Two thin cast covers close the sides of a robot's upper arm, and each needs a seal against oil mist, dust and splashes.

- Outline of the joint, in mm from the shoulder axis (forward, up): a taut line round three circles. These are radius 52 at (0, 300), radius 10 at (42, 104) and radius 10 at (−53, 97).
- The arm's flat rim is 4.5 wide, with wider places at the screws.
- Five M4 screws pass through, at (−55.5, 94.5), (44.2, 101.3), (−53.3, 155.9), (45.5, 170) and (0, 345.5).
- The cover is aluminium, 2.2 thick, and bends if the seal pushes back hard between screws.
- The closed seam is set to 0.65 with a feeler gauge.
- The two sides are mirror images; one part should serve both.
- Covers come off for service. 5 to 40 °C.
- 8,000 a year.

The top screw stands 181 and 197 mm from its neighbours. Solid rubber pushes back hard enough to bow a 2.2 mm cover over such a span, and the seam then leaks midway. Closed-cell nitrile foam yields at far less pressure and resists oil.

The sheet is 1 mm thick. Squeezed to the 0.65 mm seam it gives up 35%, which leaves enough to follow small waves in the cover.

The gasket is a flat frame that follows the joint's outline, 4.5 mm wide like the rim. At each screw it widens into a tongue of 5.4 mm radius round a 4.5 mm hole, so at least 3.1 mm of foam surrounds the screw. The screws also hold the soft frame in place while the cover goes on. Being flat, it turns over to fit the other side. A steel-rule die cuts it in one stroke.

The part in OpenSCAD (millimetres):

```openscad
// Arm gasket.

$fn = 360;

ARM_LENGTH = 300;
J3_AT = [0, ARM_LENGTH];
WALL = 4.5;
FOAM_SHEET = 1;
CLEAR = 4.5;  // hole for an M4 screw

EAR_R = 52;
rim = [[42, 104, 10], [J3_AT.x, J3_AT.y, EAR_R], [-53, 97, 10]];  // x, y, radius
screw = 4;
sheet = FOAM_SHEET;  // its gasket, as cut

// Each screw's place, and the way from it out through the rim.
rim_screws = [
    [[-55.5, 94.5], [-1, -1]],
    [[44.2, 101.3], [5, -6]],
    [[-53.3, 155.9], [-0.99855, 0.05381]],
    [[45.5, 170], [1, 0]],
    [[0, 345.5], [0, 1]]
];

module outline(rim, grow = 0) {
    hull()
        for (c = rim)
            translate([c.x, c.y])
                circle(r = c[2] + grow);
}

// A tongue of that radius from the rim in to each screw.
module lugs(r, flare = 0) {
    for (s = rim_screws) {
        at = s[0];
        end = at + 14 * s[1] / norm(s[1]);
        outline([[at.x, at.y, r], [end.x, end.y, r + flare]]);
    }
}

// What a rim of that width and its screw bosses leave open.
module opening(width = WALL) {
    difference() {
        outline(rim, -width);
        lugs(screw / 2 + 3.4, 4);
    }
}

module gasket() {
    linear_extrude(height = sheet)
        difference() {
            outline(rim);
            opening();
            for (s = rim_screws)
                translate(s[0])
                    circle(d = CLEAR);
        }
}

gasket();
```
